- One sheet of one tooth of a 12-tooth motor stator. Each tooth is stacked 45 mm long and wound by itself; then twelve close into a ring.
- Datum: motor axis, x along the tooth's middle.
- Rotor: 46 mm outside, ten poles, 3000 rpm, so the field alternates at 250 Hz.
- Housing: 74 mm bore, to grip the ring by 0.08 mm. A 3 mm pin reaches in to x = 35.5.
- End caps have pegs 2.35 x 1.15 mm at x = 33.1, long side along x.
- Coil: 74 turns of 0.65 mm wire round each tooth, over 0.2 mm liners.
- Peak torque of the whole ring 7.96 N m; about 120 °C.
- 32.4 million sheets a year.

A field at 250 Hz calls for thin, insulated sheet: M400-50A, 0.5 mm thick, 90 to a stack. It comes with bonding varnish, so baking joins a stack without welds that would short the sheets. At 32 million a year it is stamped in a progressive carbide die, which cuts the peg's slot and the outline at separate stations. A compound die is slower, and its punch would have only 1.1 mm of wall between that slot and the pin's notch.

The tooth is 6 mm wide. The back is 4 mm thick behind it and 2.9 at the joints, where it carries half the tooth's flux. That leaves about 40 mm² beside each tooth, against 31 for the wires laid square. A shoe spreads the tooth's face toward the rotor and leaves a 2.4 mm slot mouth. The bore is 47 mm, for a 0.5 mm gap.

A tongue of 0.7 mm radius on one side enters a groove on the next sheet with 0.02 mm play, so the ring closes true. The pin's notch, 3.05 wide and 1.6 deep, is in the middle of the back, where the tooth's flux divides and it costs least. The peg's slot is 2.4 x 1.2 mm.

The part in build123d (millimetres):

```python
"""Stator lamination."""

import math
from build123d import *

STATOR_D = 74
LAMINATION_T = 0.5
SLOTS, STATOR_BORE, STATOR_GRIP = 12, 47, 0.08  # 0.01 of the grip is left when the housing is at 105 C: a pin and retaining compound take the torque
TOOTH_W, SHOE_AT, YOKE_AT, SLOT_MOUTH = 6, 24.4, 33, 2.4
JOINT_AT, JOINT_R, JOINT_PLAY = 35.6, 0.7, 0.02  # tongue and groove between two segments
STATOR_PIN = (3, 4)
NOTCH_H = 1.6
NOTCH_PLAY = 0.05
PEG = (2.4, 1.2)
PEG_AT = 33.1


def polar(radius, angle):
    return radius * math.cos(math.radians(angle)), radius * math.sin(math.radians(angle))


def turn(point, angle):
    c, s = polar(1, angle)
    return point[0] * c - point[1] * s, point[0] * s + point[1] * c


def slope(angle):
    return math.tan(math.radians(angle))


HALF_PITCH = 180 / SLOTS


def tooth_points():
    """One tooth with its share of the yoke, from inside the bore to beyond the back."""
    tip = (SHOE_AT * math.sin(math.radians(HALF_PITCH)) - SLOT_MOUTH / 2) / math.cos(math.radians(HALF_PITCH))
    side = [turn((STATOR_BORE / 2 - 1, -SLOT_MOUTH / 2), HALF_PITCH), (SHOE_AT, tip), (SHOE_AT, TOOTH_W / 2), (YOKE_AT, TOOTH_W / 2), (YOKE_AT, YOKE_AT * slope(HALF_PITCH)), polar(STATOR_D, HALF_PITCH)]
    return [(x, -y) for x, y in side] + side[::-1]


# a segment: twelve stacks are wound one by one and then closed to a ring; the strip comes coated with bonding varnish, which insulates the sheets
with BuildPart() as lamination:
    with BuildSketch():
        Polygon(*tooth_points(), align=None)
        Circle((STATOR_D + STATOR_GRIP) / 2, mode=Mode.INTERSECT)
        Circle(STATOR_BORE / 2, mode=Mode.SUBTRACT)
        with Locations(polar(JOINT_AT, HALF_PITCH)):
            Circle(JOINT_R)
        with Locations(polar(JOINT_AT, -HALF_PITCH)):
            Circle(JOINT_R + JOINT_PLAY, mode=Mode.SUBTRACT)
        with Locations((STATOR_D / 2, 0)):
            Rectangle(2 * NOTCH_H, STATOR_PIN[0] + NOTCH_PLAY, mode=Mode.SUBTRACT)
        with Locations((PEG_AT, 0)):
            SlotOverall(*PEG, mode=Mode.SUBTRACT)
    extrude(amount=LAMINATION_T)

result = lamination.part
```
